Please design the lid over a robot's waist motor. It keeps dust out and hands off the belt, people will lean on it, and fitters take it off to change the belt. Datum: the waist axis on the flat joint face, x forward.

The housing has M4 threads, 10 mm deep, at (−50, ±68) and (15, ±77.5). A rubber gasket lies between, 0.85 mm thick when tightened. The motor's tail, 38 mm across, stands at x = −51 and rises 31 mm above the joint face. The housing below is round, of 95 mm radius, and nothing should overhang it. A shoulder wall rises in front from x = 28. The lid should match the painted cast housings around it. Indoor use, 1,000 a year.

It has to look and feel like the housings next to it, and it is a deep shell with four posts inside, so I sand cast it in A356 on a core and paint it. The wall is 4 mm.

The motor's tail sets the height. At 40 mm outside there are 36 mm inside, and with the gasket the tail keeps almost 6 mm of air. In plan it is a circle of 88 mm radius, cut straight at the front, with corners of 18 mm. It ends at x = 26, before the shoulder wall, and stays inside the housing's edge.

The upper edge is rounded 17 mm, which suits a part that people lean on. The screws stand in full-height posts, and their counterbores run out through the rounded edge. With seats at 31 mm the heads would stand up to 1.3 mm out of the rounding on their outer side, so the seats lie at 27 mm, which keeps the heads just under it. An M4 × 35 then reaches 7 mm into the housing. The counterbores would also leave a sharp lip where people lean, so their edges are broken 0.4 mm. Only the joint face is milled, and its outer edge is broken 0.4 mm for the hands that lift it off.

The part in build123d (millimetres):

```python
"""Turret cover."""

import math
from dataclasses import dataclass
from build123d import *

WAYS = {"+X": (1, 0, 0), "-X": (-1, 0, 0), "+Y": (0, 1, 0), "-Y": (0, -1, 0), "+Z": (0, 0, 1), "-Z": (0, 0, -1)}
PITCH = {3: 0.5, 4: 0.7, 5: 0.8, 6: 1, 8: 1.25, 10: 1.5}
CLEAR = {3: 3.4, 4: 4.5, 5: 5.5, 6: 6.6, 8: 9}
COUNTERBORE = {3: 6, 4: 8, 5: 10, 8: 14}
LEAD_IN = 0.5  # chamfer of seats and spigots
HAND_BREAK = 0.4  # chamfer of the milled and laser-cut edges that a hand meets
STOCK = 2.5  # on the machined faces of castings
DRAFT = 1.5


def spot(face, level, point=(0, 0), turn=0):
    """A place on a face, z pointing out of it. The point is (y, z), (x, z) or (x, y)."""
    k = "XYZ".index(face[1])
    xyz = [*point[:k], level, *point[k:]]
    return Location(Plane(xyz, x_dir=(0, 1, 0) if face[1] == "X" else (1, 0, 0), z_dir=WAYS[face])) * Rot(0, 0, turn)


def polar(radius, angle, centre=(0, 0)):
    return centre[0] + radius * math.cos(math.radians(angle)), centre[1] + radius * math.sin(math.radians(angle))


def pairs(*points):
    """Each point, and its mirror image about the first coordinate's axis."""
    return [(u, side * v) for u, v in points for side in (1, -1)]


@dataclass(frozen=True, eq=False)
class Holes:
    """Round features that are cut into one face.

    kind: drill (through), tap (blind), nut (tapped through), ream (blind), seat (bored to H7),
    recess (milled) or spigot (milled from outside). sunk: depth of a counterbore for the screw's head.
    """

    kind: str
    face: str
    level: float
    points: list
    d: float
    depth: float
    sunk: float = 0
    over: float = STOCK + 1  # metal that may stand above the level
    around: float = 12  # width that is cleared round a spigot

    def places(self, lift=0):
        return [spot(self.face, self.level, p) * Pos(0, 0, lift - self.sunk) for p in self.points]

    @property
    def screw(self):
        return next(size for size, hole in CLEAR.items() if hole == self.d)


@dataclass(frozen=True, eq=False)
class Cover:
    """A cast cover, its joint face on z = 0. The rim is a chain of circles, as for outline()."""

    rim: list
    depth: float
    edge: float
    screws: list
    screw: int
    seat: float  # height of the screws' heads
    wall: float = 4

    @property
    def holes(self):
        return Holes("drill", "+Z", self.depth, self.screws, CLEAR[self.screw], self.depth, sunk=self.depth - self.seat)


def grown(circles, by):
    return [(u, v, r + by) for u, v, r in circles]


HOOD = Cover([(-6, 0, 88), (8, -70, 18), (8, 70, 18)], 40, 17, pairs((-50, 68), (15, 77.5)), 4, 27)  # the seats keep the heads under the rounding


def tangents(circles):
    """The straight runs of a belt laid anticlockwise round (u, v, radius); a negative radius is hollow."""
    runs = []
    for (u0, v0, r0), (u1, v1, r1) in zip(circles, circles[1:] + circles[:1]):
        normal = math.degrees(math.atan2(v1 - v0, u1 - u0) - math.acos((r0 - r1) / math.hypot(u1 - u0, v1 - v0)))
        runs.append((polar(r0, normal, (u0, v0)), polar(r1, normal, (u1, v1))))
    return runs


def outline(circles):
    """The face inside a chain of circles and their tangents."""
    runs, edges = tangents(circles), []
    for (a, b), (c, _) in zip(runs, runs[1:] + runs[:1]):
        edges += [Edge.make_line(a, b), Edge.make_tangent_arc(b, Vector(b) - Vector(a), c)]
    return Face(Wire(edges))


def upright(circles, axis, start, end, draft=0, edge=0):
    """An outline drawn out along an axis from start to end, narrowing by its draft, its far edge rounded."""
    plane = Plane(spot({"X": "+X", "Y": "-Y", "Z": "+Z"}[axis], start))
    way = Vector(WAYS[("+" if end > start else "-") + axis])
    with BuildPart() as body:
        extrude(outline(circles), amount=abs(end - start), taper=draft)
        if edge:
            fillet(body.faces().sort_by(Axis.Z)[-1].edges(), edge)
    solid = body.part if way.dot(plane.z_dir) > 0 else body.part.mirror(Plane.XY)
    return solid.moved(Location(plane))


def rod(axis, d, start, end, at=(0, 0), draft=0):
    """A cylinder along an axis, or a cone that narrows from start to end."""
    plane, length = Plane(spot(("+" if end > start else "-") + axis, start, at)), abs(end - start)
    if draft:
        return Solid.make_cone(d / 2, d / 2 - length * math.tan(math.radians(draft)), length, plane)
    return Solid.make_cylinder(d / 2, length, plane)


def spun(points, radii=None):
    """A profile of (radius, z), revolved about z; radii rounds the corners that it lists by index."""
    with BuildPart() as body:
        with BuildSketch(Plane.XZ) as profile:
            with BuildLine():
                Polyline(*points, close=True)
            make_face()
            for k, radius in (radii or {}).items():
                fillet(profile.vertices().sort_by_distance(points[k])[0], radius)
        revolve(axis=Axis.Z)
    return body.part


def cutter(holes):
    """What one of the holes takes away, its mouth on z = 0. Threads are plain, at the major diameter."""
    r, depth, top, kind = holes.d / 2, holes.depth, holes.over, holes.kind
    if kind == "spigot":
        return spun([(0, top), (0, 0), (r - LEAD_IN, 0), (r, -LEAD_IN), (r, -depth), (r + holes.around, -depth), (r + holes.around, top)])
    if kind == "tap":
        core, bottom = r - PITCH[holes.d] / 2, -depth - 2 * PITCH[holes.d]
        wall = [(r, 0), (r, -depth), (core, -depth), (core, bottom), (0, bottom - 0.36 * core)]
    elif kind == "ream":
        wall = [(r, 0), (r, -depth - 1), (0, -depth - 1 - 0.36 * r)]
    elif kind == "seat":
        wall = [(r + LEAD_IN, 0), (r, -LEAD_IN), (r, -depth), (0, -depth)]
    elif kind == "recess":
        wall = [(r, top), (r, -depth), (0, -depth)]
    else:
        head = COUNTERBORE[holes.screw] / 2 if holes.sunk else 0
        mouth = [(head, top), (head, -holes.sunk), (r, -holes.sunk)] if head else [(r, 0)]
        wall = [*mouth, (r, -depth - 1), (0, -depth - 1)]
    return spun([(0, wall[0][1]), *wall])


def cut(*features):
    """Cuts Holes into the part that is being built."""
    for holes in features:
        tool = cutter(holes)
        add([tool.moved(spot(holes.face, holes.level, p)) for p in holes.points], mode=Mode.SUBTRACT)


def face_off(face, level):
    """Takes the casting's stock off one whole face of the part that is being built."""
    split(bisect_by=Plane(spot(face, level)), keep=Keep.BOTTOM)


def break_edges(builder, face, level, bores=()):
    """Chamfers the square edges round a cut face, and the mouths of the bores of these diameters in it."""
    plane = Plane(spot(face, level))
    flats = [flat for flat in builder.faces().filter_by(plane) if abs(plane.to_local_coords(flat.center()).Z) < 0.01]
    rim = max(flats, key=lambda flat: flat.outer_wire().length).outer_wire()

    def square(edge):
        wall = next(side for side in builder.faces() if side not in flats and edge in side.edges())
        return wall.normal_at(edge @ 0.5).dot(plane.z_dir) < 0.4 and not builder.part.is_inside(edge @ 0.5 + plane.z_dir * 0.1 - wall.normal_at(edge @ 0.5) * 0.1)

    mouths = [edge for flat in flats for hole in flat.inner_wires() for edge in hole.edges().filter_by(GeomType.CIRCLE) if round(2 * edge.radius, 1) in bores]
    chamfer([*rim.edges().filter_by(square), *mouths], HAND_BREAK)


def take(*solids):
    add(list(solids), mode=Mode.SUBTRACT)


def cover_skin(cover):
    return upright(cover.rim, "Z", -STOCK, cover.depth, DRAFT, cover.edge)


def cover_core(cover):
    """The room in a cover, with a boss left round each screw."""
    with BuildPart() as room:
        add(upright(grown(cover.rim, -cover.wall), "Z", -STOCK, cover.depth - cover.wall, DRAFT, cover.edge - cover.wall))
        take(*[rod("Z", COUNTERBORE[cover.screw] + 4.5, -STOCK, cover.depth, at, -DRAFT) for at in cover.screws])
    return room.part


cover = HOOD

with BuildPart() as piece:
    add(cover_skin(cover))
    take(cover_core(cover))
    face_off("-Z", 0)
    break_edges(piece, "-Z", 0)
    cut(cover.holes)
    # The counterbores open in the rounded edge that people lean on
    counterbores = piece.faces().filter_by(GeomType.CYLINDER).filter_by(lambda face: face.radius == COUNTERBORE[cover.screw] / 2)
    chamfer(counterbores.edges().filter_by_position(Axis.Z, cover.seat + 1, cover.depth).filter_by(GeomType.LINE, reverse=True), HAND_BREAK)

result = piece.part
```
